The upper half of our delivery robot stands on four posts, with an open slot between it and the base for a laser scanner. Design the post; 16,000 a year are needed.

It stands between two flat aluminium plates, each 5 mm thick, whose facing sides are 46 mm apart. Both plates have a 12.3 mm hole on the post's axis. An M6 bolt runs through upper plate, post and lower plate into the base below, and clamps them. The posts also have to line the two plates up, since the bolts have play.

The worst load comes when someone pushes the robot near its top: about 170 N along one post and 25 N across it. A cosmetic sleeve with a 30 mm bore slips over the post and blocks part of the scanner's view, so slimmer is better. The slot is open to room air and damp cloths.

The loads are small: 170 N on a steel section of 264 mm² is under 1 MPa. What matters is that the ends are square, the length is right and the plates line up. That makes it a turned part.

I start from thick-walled S235 tube, 20 mm outside with an 8 mm bore, so no long hole has to be drilled. The bore clears the M6 bolt by 1 mm all round, and the bolt never fights the fit.

Each end has a spigot, 12 mm across and 3 mm long, in the plate's 12.3 mm hole. It lines up the plates and stays within their 5 mm. Shoulders 46 mm apart set the slot's height. Each bears on about 195 mm² of plate around the hole, which takes the bolt's clamping.

The 1 mm chamfers help the spigots find their holes. Zinc plating, 8 µm, keeps off rust.

The part in CadQuery (millimetres):

```python
"""Slot post."""

import cadquery as cq

RING_WALL = 4
BASE_TOP = 231
DECK_TOP = BASE_TOP - RING_WALL
FLOOR_Z = 273
PILLAR_D = 20
POST_BORE = 8
SPIGOT = (12, 3)

SLOT_H = FLOOR_Z - DECK_TOP

pillar = cq.Workplane("XY").circle(PILLAR_D / 2).extrude(SLOT_H)

post = (
    cq.Workplane("XY", origin=(0, 0, -SPIGOT[1]))
    .circle(SPIGOT[0] / 2)
    .extrude(SLOT_H + 2 * SPIGOT[1])
    .faces("<Z or >Z")
    .edges()
    .chamfer(1)
    .union(pillar)
    .faces(">Z")
    .workplane(origin=(0, 0, 0))
    .hole(POST_BORE)
)

result = post
```
